This rotor times the helium in a cold head at 72 rpm, without oil. We need 400 a year. The datum is its sealing face. A fixed polymer face, 21 mm across, presses on it, with a 4.5 mm supply hole on the axis and a 4.5 mm cylinder port 6.5 mm out.

A 6006 bearing (30 x 55 x 13 mm) lies 4 to 17 mm behind the datum. A 6 mm crank pin, 12.5 mm off the axis, reaches from the rear to 17.5 mm behind it. More than 23 mm behind is the crank's room, which is also the exhaust.

Seen by someone who looks at its sealing face, the rotor turns counterclockwise. At the bottom of the stroke the pin lines up with the cylinder port. Supply must open 44 degrees before that, and exhaust 44 degrees before the top, each for about 150 degrees and never both. Drag is up to 0.6 N·m, supply 21 bar, exhaust 7 bar.

Both passages are arcs on the port's 6.5 mm radius, 4.5 mm wide and 68 degrees between end centres. With the round ends and the round port, each is open for about 149 degrees. They lie half a turn apart, so for 31 degrees between them both are shut. The supply arc's middle trails the pin by 30 degrees, which gives the 44 degrees of lead.

The supply arc is a pocket 4.5 mm deep, fed from the centre by a radial groove. The exhaust arc goes right through to the crank's room.

The body seats in the bearing at 30.01 mm, and a 36 mm head rests on the inner ring. At the rear a notch 6.1 mm wide, open to the rim, takes the pin, which pushes with 0.6 / 0.0125 = 48 N.

It is turned and milled soft from 440C, hardened, then ground on the seat and lapped on the face, to run dry against polymer. The pocket floors have 0.5 mm radii against cracking in hardening.

CAD program (FreeCAD, mm):

```python
"""Valve disc. Its sealing face, the datum, lies at z = 29 and faces +Z; the rear is at z = 7.5, and the crank pin at -Y."""

import math

import FreeCAD as App
import Part
from FreeCAD import Vector

EDGE = 0.5
STROKE = 25
THROW = STROKE / 2
TIP_D = 6
BEARING, BEARING_X = (30, 55, 13), 12  # bearing 6006
DISC_X, FACE_X, DISC_HEAD, DISC_ROOT = 7.5, 29, 36, 0.8
VALVE_PORT, VALVE_R, VALVE_ARC, VALVE_LAG = 4.5, 6.5, 68, 30  # supply opens 44 degrees before the bottom, exhaust before the top
SUPPLY_A = -90 - VALVE_LAG
DISC_SEAT = BEARING[0] + 0.01


def disc(d, z0, z1):
    return Part.makeCylinder(d / 2, z1 - z0, Vector(0, 0, z0))


def rims(shape, d, *heights):
    return [e for e in shape.Edges
            if isinstance(e.Curve, Part.Circle) and abs(e.Curve.Radius - d / 2) < 1e-4
            and any((e.Curve.Center - Vector(0, 0, z)).Length < 1e-4 for z in heights)]


def polar(r, angle):
    a = math.radians(angle)
    return Vector(r * math.cos(a), r * math.sin(a), 0)


def prism(curves, z0, z1):
    face = Part.Face(Part.Wire([c.toShape() for c in curves]))
    face.translate(Vector(0, 0, z0))
    return face.extrude(Vector(0, 0, z1 - z0))


def arc_slot(r, width, middle, arc, z0, z1):
    h = width / 2
    a, b = middle - arc / 2, middle + arc / 2
    return prism([
        Part.Arc(polar(r + h, a), polar(r + h, middle), polar(r + h, b)),
        Part.Arc(polar(r + h, b), polar(r, b) + polar(h, b + 90), polar(r - h, b)),
        Part.Arc(polar(r - h, b), polar(r - h, middle), polar(r - h, a)),
        Part.Arc(polar(r - h, a), polar(r, a) + polar(h, a - 90), polar(r + h, a)),
    ], z0, z1)


def straight_slot(p, q, width, z0, z1):
    along = (q - p) * (width / 2 / (q - p).Length)
    side = Vector(-along.y, along.x, 0)
    return prism([
        Part.LineSegment(p - side, q - side),
        Part.Arc(q - side, q + along, q + side),
        Part.LineSegment(q + side, p + side),
        Part.Arc(p + side, p - along, p - side),
    ], z0, z1)


rotor = disc(DISC_SEAT, DISC_X, FACE_X)
rotor = rotor.fuse(disc(DISC_HEAD, BEARING_X + BEARING[2], FACE_X)).removeSplitter()
rotor = rotor.makeChamfer(EDGE, rims(rotor, DISC_SEAT, DISC_X) + rims(rotor, DISC_HEAD, FACE_X))

for middle, depth in ((SUPPLY_A, VALVE_PORT), (SUPPLY_A + 180, FACE_X - DISC_X)):  # supply groove, exhaust slot
    rotor = rotor.cut(arc_slot(VALVE_R, VALVE_PORT, middle, VALVE_ARC, FACE_X - depth, FACE_X))

# leads the supply out from the middle
rotor = rotor.cut(straight_slot(Vector(0, 0, 0), polar(VALVE_R - 1, SUPPLY_A), VALVE_PORT,
                                FACE_X - VALVE_PORT, FACE_X))

# takes the crank's tip
rotor = rotor.cut(straight_slot(Vector(0, EDGE - 3 * THROW, 0), Vector(0, EDGE - THROW, 0), TIP_D + 0.1,
                                DISC_X, BEARING_X))
rotor = rotor.removeSplitter()

for floor in (BEARING_X, FACE_X - VALVE_PORT):  # no sharp corner to crack from in hardening
    outer = rims(rotor, DISC_SEAT, floor)
    rotor = rotor.makeFillet(EDGE, [e for e in rotor.Edges
                                    if abs(e.CenterOfMass.z - floor) < 0.1
                                    and not any(e.isSame(o) for o in outer)])
rotor = rotor.makeFillet(DISC_ROOT, rims(rotor, DISC_SEAT, BEARING_X + BEARING[2]))

result = rotor
Part.show(result)
```
